- Job: hold the left and right side frames of an articulated field vehicle apart and square.
- Neighbours: side members of 50.8 mm square steel tube. Taking the middle of this part as x = 0, their flat inner faces stand at x = -254 and x = +254.
- At the steering hinge, plates 220 mm wide meet the middle of one side face. The hinge pin stands 210 mm from this part's axis.
- Worst load: with two diagonal wheels carrying the whole vehicle, the pin pushes 19.5 kN along x.
- The same piece serves at the hinge, the steering cylinders, the nose, the tail and two raised decks.
- Outdoors, in dust and dew.
- Ten a year.

The hinge position sets the strength. The pin's push makes a couple of 19.5 kN x 0.21 m = 4.1 kN m. The ends answer with 4.1/0.508 = 8.1 kN each, and bending peaks near the plates' edges at about 1.2 kN m.

I use S355 box tube, 50.8 mm square with a 3.175 mm wall. Bending and the push along the tube add up to at most 180 MPa there, against a yield of 355. The outside size matches the side members, so faces lie flush and plates can run across the joint.

The length is 508 mm, the full gap, with both ends sawn square. The ends lie wholly in the weld seams, so they need no edge break. There are no holes: the lighter positions could take less wall, but one plain piece for all ten keeps the saw at one stop. It is painted with the frame after welding.

The model, in build123d:

```python
"""Cross tube, along x. Here x = 0 is one end of it, which stands at x = -254 in the brief."""

import math
from collections import namedtuple
from build123d import *

X, Y, Z = Vector(1, 0, 0), Vector(0, 1, 0), Vector(0, 0, 1)
CUT = Mode.SUBTRACT
Section = namedtuple("Section", "w h wall r")


def tan(degrees):
    return math.tan(math.radians(degrees))


TUBE = 50.8
HALF, WALL = TUBE / 2, 3.175
FRAME_TUBE = Section(TUBE, TUBE, WALL, 6)
SIDE_X = 279.4  # middle of the side members
INNER_X = SIDE_X - HALF


def rod(d, start, way, length, mode=Mode.ADD):
    add(Solid.make_cylinder(d / 2, length, Plane(start, z_dir=way)), mode=mode)


def bore(d, start, way, length):
    rod(d, start, way, length, CUT)


section = FRAME_TUBE
length = 2 * INNER_X
start = 0
end = 0
holes = ()

w, h, wall, r = section
with BuildPart() as part:
    with BuildSketch(Plane.YZ.offset(-w)):
        RectangleRounded(w, h, r)
        RectangleRounded(w - 2 * wall, h - 2 * wall, r - wall, mode=CUT)
    extrude(amount=length + 2 * w)
    split(bisect_by=Plane((0, 0, 0), z_dir=(1, -tan(start), 0)))
    split(bisect_by=Plane((length, 0, 0), z_dir=(-1, tan(end), 0)))
    for way, across in ((Y, Z), (Z, Y)):
        drills = [Solid.make_cylinder(d / 2, 2 * w, Plane(X * x + across * offset - way * w, z_dir=way)) for x, offset, d, along, *_ in holes if along.dot(way)]
        if drills:
            add(drills, mode=CUT)
    for x, _, _, along, *access in holes:
        if access:
            bore(access[0], X * x, -along, w)

result = part.part
```
